Please design the visible housing over a ball launcher's feed mechanism. It keeps fingers and dust out and must lift straight off for service.

Datum: the neck's axis at the chassis underside; front is -y, z up.
- Chassis side flanges: outer faces at x = ±64.4, upper edges at z = 13, M3 nuts at z = 7.5, y = -10 and 66. Its narrow tail is 60 mm wide and ends at y = 143.
- Neck: 49 mm tube at (0, 0). Stirrer shaft: 6 mm, turning, at (0, 69). Both pass up through the cover.
- Ball duct: a 55.4 mm round socket pointing forward, axis at z = 49. Below the socket the duct has an apron in the plane of the cover's front; it reaches down to z = 2, is 60 mm wide there and narrows upward by 3° a side. Round the neck the duct reaches z = 100, with a flange to z = 90 at y = -36.
- Moving feed parts reach z = 66 above the wide deck; gears on the tail reach z = 21.
- A dial turns in front, its rear face at y = -45. The hopper's spout, 53.6 mm across, starts at z = 141. Inside the hopper a stirring bar, 100 mm long, is screwed on the shaft. Bar and hopper are fitted after the cover.

Only handling loads. 3,000 a year.

This is a large visible shell with no load, so it is moulded in ABS with a 2.3 mm wall and 1° of draft.

Its height steps with what lies below. The main box is 90 mm high, well clear of the moving parts at z = 66. Only round the neck does a step rise to 104 mm, which leaves 1.7 mm over the duct. Over the gears a low tail, 30 mm high, is enough. A single box at full height would be bulkier for nothing.

The duct's opening is an arch that runs down to the lower edge, so the cover drops over the duct from above. The arch's sides lean 3°, so the two mould halves can shut on each other there without a slide. Below the socket the duct's apron fills the arch and leaves about 0.75 mm at each side, so no finger gets in there.

At the lower edge the inside is 129.4 mm wide over a 128.8 mm chassis. The draft narrows it to 128.95 mm at the flanges' upper edges, which leaves only 0.07 mm a side; tolerances can use that up, and the thin sides then spring out a little as the cover goes on. The front at y = -44.5 stays 0.5 mm behind the dial. The neck's hole is 52 mm and the shaft's 8 mm, so neither rubs. The stirring bar and the hopper don't pass through them: for service these two come off first, and then the cover lifts straight off. Four side holes of 3.4 mm take the screws; these do need slides.

CAD program (FreeCAD, mm):

```python
"""Cover."""

import math

import FreeCAD as App
import Part
from FreeCAD import Vector

DRAFT = 1
BLEND, SHUT_OFF = 1.2, 3  # radius where two walls meet; lean of an edge at which the halves of the mould shut on each other
CLEAR_M3 = 3.4
DECK_Z = 213
COVER_HALF, COVER_Y, COVER_H, COVER_WALL = 67, (-44.5, 80), 90, 2.3
STEP_HALF, STEP_H, STEP_Y, STEP_BLEND = 45.5, 104, (12, 38), 2
TAIL_HALF, TAIL_Y, TAIL_H = 33, 146, 30
SIDE_SCREW_Y, SIDE_SCREW_Z = (-10, 66), 7.5
SHAFT_Y = 69
SHAFT_D = 6
AXIS_Z = 262
DUCT_R = 27.7
NECK_D = 49


def outline(arcs, z, inset=0):
    """A closed outline through arcs (x, y, radius, start, end), with lines between those that do not touch."""
    curves = [Part.makeCircle(r - inset, Vector(x, y, z), Vector(0, 0, 1), a0, a1) for x, y, r, a0, a1 in arcs]
    edges = []
    for curve, following in zip(curves, curves[1:] + curves[:1]):
        edges.append(curve)
        start = curve.valueAt(curve.LastParameter)
        end = following.valueAt(following.FirstParameter)
        if start.distanceToPoint(end) > 1e-5:
            edges.append(Part.LineSegment(start, end).toShape())
    return Part.Wire(edges)


def prism(arcs, height, angle=DRAFT):
    """An outline raised from z = 0, narrowing toward the top by the draft angle."""
    inset = height * math.tan(math.radians(angle))
    return Part.makeLoft([outline(arcs, 0), outline(arcs, height, inset)], True, True)


def oblong(x0, x1, y0, y1, r):
    return [
        (x1 - r, y0 + r, r, 270, 360),
        (x1 - r, y1 - r, r, 0, 90),
        (x0 + r, y1 - r, r, 90, 180),
        (x0 + r, y0 + r, r, 180, 270),
    ]


def step_outline(wall):
    """A rectangle with a bowed rear side and rounded corners."""
    half, front = STEP_HALF - wall, COVER_Y[0] + wall
    r_front, r_rear = 6 - wall, 12 - wall
    rise = STEP_Y[1] - wall - STEP_Y[0]
    bow = (half**2 + rise**2) / (2 * rise)
    bow_y = STEP_Y[1] - wall - bow
    x = half - r_rear
    dy = math.sqrt((bow - r_rear) ** 2 - x**2)
    a = math.degrees(math.atan2(dy, x))
    return [
        (half - r_front, front + r_front, r_front, 270, 360),
        (x, bow_y + dy, r_rear, 0, a),
        (0, bow_y, bow, a, 180 - a),
        (-x, bow_y + dy, r_rear, 180 - a, 180),
        (r_front - half, front + r_front, r_front, 180, 270),
    ]


def rounded_top(solid, r):
    top = solid.BoundBox.ZMax
    return solid.makeFillet(r, [e for e in solid.Edges if e.CenterOfMass.z > top - 0.01])


def blend(body, r, point):
    """Rounds the corner that passes nearest to the point."""
    vertex = Part.Vertex(point)
    return body.makeFillet(r, [min(body.Edges, key=lambda e: e.distToShape(vertex)[0])])


def cover_body(wall):
    front, rear = COVER_Y[0] + wall, COVER_Y[1] - wall
    main = prism(oblong(wall - COVER_HALF, COVER_HALF - wall, front, rear, 9.5 - wall), COVER_H - wall)
    step = prism(step_outline(wall), STEP_H - wall)
    body = rounded_top(main, 7 - wall).fuse(rounded_top(step, 3.3 - wall)).removeSplitter()
    if not wall:
        root = []
        for e in body.Edges:
            c = e.CenterOfMass
            if abs(c.z - COVER_H) < 1 and abs(c.x) < STEP_HALF and front + 6 < c.y < STEP_Y[1]:
                root.append(e)
        body = body.makeFillet(STEP_BLEND, root)
    tail = prism(oblong(wall - TAIL_HALF, TAIL_HALF - wall, STEP_Y[1] + 10, TAIL_Y - wall, 7 - wall), TAIL_H - wall)
    body = body.fuse(rounded_top(tail, 4 - wall)).removeSplitter()
    return blend(body, BLEND + wall, Vector(0, rear, TAIL_H - wall))


def cover_arch():
    """The opening for the duct; its sides lean."""
    r, z, y = DUCT_R + 0.5, AXIS_Z - DECK_Z, COVER_Y[0] + 10
    lean = math.radians(SHUT_OFF)
    half = r / math.cos(lean) + z * math.tan(lean)
    right = Vector(r * math.cos(lean), y, z + r * math.sin(lean))
    left = Vector(-right.x, y, right.z)
    bed = Part.Arc(right, Vector(0, y, z + r), left).toShape()
    sides = Part.makePolygon([left, Vector(-half, y, 0), Vector(half, y, 0), right])
    return Part.Face(Part.Wire([bed] + sides.Edges)).extrude(Vector(0, -14, 0))


cover = cover_body(0).cut(cover_body(COVER_WALL)).cut(cover_arch())

holes = [
    Part.makeCylinder((NECK_D + 3) / 2, 4, Vector(0, 0, STEP_H - 4)),
    Part.makeCylinder((SHAFT_D + 2) / 2, 4, Vector(0, SHAFT_Y, COVER_H - 4)),
]
for y in SIDE_SCREW_Y:
    holes.append(Part.makeCylinder(CLEAR_M3 / 2, 2 * COVER_HALF, Vector(-COVER_HALF, y, SIDE_SCREW_Z), Vector(1, 0, 0)))

result = cover.cut(holes)
Part.show(result)
```
